Please design the front blade of a hand-held wire rope cutter. Datum, tool shut: pivot axis; x towards the hand, y up, shearing face z = 0.

- Pivot: 7.94 mm plain shank.
- Own handle: 4.8 mm slot, its floor passing (7.5, −15.8) and falling at 15.3°; 4 mm rivets, swelling to 4.1, at (18.4, −12.2) and (34, −9.9).
- Opposing blade: hook edge along y = −1.55, root radius 1.5 centred at (−10.3, 0).
- Other handle: its edge, 13.4 mm from the pivot with its normal at 62°, stops this blade 3° past shut.
- Catch: turns about (18.4, 12.2). Its finger, 2.5 mm wide at z 0.45 to 4.35, comes from +x and pushes up at (22.1, 0.5) with 90 N.

Opened 27°, the jaws take 5 mm housing. Rope of 3 mm needs 4.4 kN, 10.2 mm from the pivot; the hand gives 350 N at x = 150. Bags get wet. 100,000 a year.

Rope wire is nearly as hard as a good blade, so I use O1 tool steel, hardened right through to 56 HRC and 4.5 mm thick. It is blanked, drilled and milled soft, then hardened and ground on both faces. O1 rusts, and bare it has no guard in a wet bag, so each blade is oiled all over after grinding, and the tool's leaflet asks the user to dry and oil it after every wetting. Cutting and rain wear the oil off, so a blade that is left wet still rusts.

The notch has a hook edge at 23.5° and a flank 8.6 mm from the pivot. Opened 27°, the hook stands 5.2 mm from the opposing one at the tips. The 1.5 mm root radius fits 3 mm rope and eases the stress there. The bevel leaves a 70° wedge at the shearing face.

The back is straight, with its normal at 59°, so it meets the other handle's edge after 3° of squeeze. On the heel, a 2 mm tooth is undercut by 8°, so that the load draws the catch in. The tang ends about 2 mm short of the slot's floor. Behind the tooth it is about 13 mm high, and the rear rivet's 2.9 kN bends it with about 250 MPa.

The model, in CadQuery:

```python
"""Front blade."""

import math
import cadquery as cq

SQUEEZE = 3  # swing of the handles from the locked pose
SHEET = 2
NOSE_X, NOSE_Y, NOSE_SLOPE = 7.5, 17.8, 15.3  # the straight back of the nose
NOSE_EDGE = 13.4
NOSE_EDGE_ANGLE = 62
RIVETS = [(18.4, 12.2), (34, 9.9)]
BLADE = 4.5
HEAD, TIP_ANGLE, TIP_R = cq.Vector(-0.9, -3.8), 166, 4.5  # centre of the round head, where its tip turns in, how tightly
FRONT_V = (23.5, 2.65, 23)  # the hook's angle and offset, the flank's angle; open they take 5 mm housing
FLANK, ROOT_R, EDGE_ANGLE = 8.6, 1.5, 70  # the flank's distance from the pivot; the root, which fits 3 mm rope; the cutting wedge
FACET, FACET_WAY, FACET_ANGLE = 12.6, 23, 30  # the hook's tip is thinned beyond this distance from the pivot
SHOULDER, HEEL_X = cq.Vector(5.6, -15), 21.5
STOP_X, HEAD_ROOM = 13, 0.3  # the back bears on the other handle's nose from here to the heel; the round head keeps clear of it
TOOTH, TOOTH_DEPTH, TOOTH_R = cq.Vector(22.1, 0.5), 2, 0.3  # where the catch bears on the front blade's heel
UNDERCUT = 8  # of the tooth, so that the load draws the catch in
TANG_Y, TANG_END = -4.3, cq.Vector(40, -8.6)
RIVET_HOLE = 4.1
PIVOT_D = 8
TOOTH_WAY = math.degrees(math.atan2(TOOTH.y - RIVETS[0][1], TOOTH.x - RIVETS[0][0])) + 90 - UNDERCUT


def polar(r, angle):
    return cq.Vector(r * math.cos(math.radians(angle)), r * math.sin(math.radians(angle)))


def on_line(distance, angle, x):
    """The point at x on the line that passes the pivot at that distance, in the direction of that angle."""
    normal = polar(1, angle)
    return cq.Vector(x, (distance - x * normal.x) / normal.y)


def corners(*points):
    """A polyline from (point, corner radius) pairs."""
    start, end = points[0][0], points[-1][0]
    path = cq.Workplane("XY").moveTo(start.x, start.y)
    for (before, _), (point, radius), (after, _) in zip(points, points[1:], points[2:]):
        if radius == 0:
            path = path.lineTo(point.x, point.y)
            continue
        back, on = (before - point).normalized(), (after - point).normalized()
        reach = radius / math.tan(back.getAngle(on) / 2)
        arc_start, arc_end = point + back * reach, point + on * reach
        path = path.lineTo(arc_start.x, arc_start.y).tangentArcPoint(arc_end, relative=False)
    return path.lineTo(end.x, end.y)


def nose_back(x):
    return cq.Vector(x, NOSE_Y + (x - NOSE_X) * math.tan(math.radians(NOSE_SLOPE)))


def heel(along):
    """A point by the heel's tooth, along the face that the catch bears on."""
    return TOOTH + polar(along, TOOTH_WAY)


def notch_corners():
    """Hook end, root and flank end of the V on the shearing face."""
    hook, offset, flank = FRONT_V
    skew = math.radians(hook - flank)
    root = polar(offset, hook + 90) + polar((offset * math.sin(skew) - FLANK) / math.cos(skew), hook)
    return root - polar(13, hook), root, root + polar(18, flank - 90)


def notch():
    tip, root, foot = notch_corners()
    return corners((foot, 0), (root, ROOT_R), (tip, 0), (cq.Vector(tip.x, foot.y), 0)).close()


def blade_outline():
    """A blade without its notch. The straight back meets the other handle's nose at the end of the cut."""
    back = NOSE_EDGE_ANGLE - SQUEEZE
    radius = NOSE_EDGE - HEAD_ROOM - HEAD.dot(polar(1, back))
    neck, end = (cq.Vector(x, SHEET + BLADE / 2 - nose_back(x).y) for x in (NOSE_X - 0.5, TANG_END.x))
    head_start, head_end = HEAD + polar(radius, back), HEAD + polar(radius, TIP_ANGLE)
    tip = HEAD + polar(radius - TIP_R, TIP_ANGLE)
    tip_end = tip + polar(TIP_R, TIP_ANGLE + 80)

    edge = [(head_start, 0), (on_line(NOSE_EDGE, back, STOP_X), 30), (on_line(NOSE_EDGE, back, HEEL_X), 3)]
    # the floor under the tooth runs along the heel's travel, so that a squeeze leaves the catch in
    root = heel(-TOOTH_DEPTH / 2)
    edge += [(heel(TOOTH_DEPTH / 2), TOOTH_R), (root, TOOTH_R), (cq.Vector(root.x, TANG_Y), 1.5)]
    tang = [(cq.Vector(33.5, TANG_Y), 4), (TANG_END, 4), (end, 3), (neck, 2), (SHOULDER, 1.5),
            (cq.Vector(0, SHOULDER.y), 8)]
    return (
        corners(*edge, *tang, (cq.Vector(-6, -10), 0), (tip_end, 0))
        .threePointArc(tip + polar(TIP_R, TIP_ANGLE + 40), head_end)
        .threePointArc(HEAD + polar(radius, (back + TIP_ANGLE) / 2), head_start)
        .close()
    )


facet_plane = cq.Plane(
    origin=polar(-FACET, FACET_WAY) + cq.Vector(0, 0, BLADE),
    normal=polar(-math.sin(math.radians(FACET_ANGLE)), FACET_WAY)
    + cq.Vector(0, 0, math.cos(math.radians(FACET_ANGLE))),
)
facet = cq.Workplane(facet_plane).rect(60, 60).extrude(10)

result = (
    blade_outline()
    .moveTo(0, 0)
    .circle(PIVOT_D / 2)
    .pushPoints([(x, -y) for x, y in RIVETS])
    .circle(RIVET_HOLE / 2)
    .extrude(BLADE)
    .cut(notch().extrude(BLADE, taper=EDGE_ANGLE - 90))
    .cut(facet)
)
```
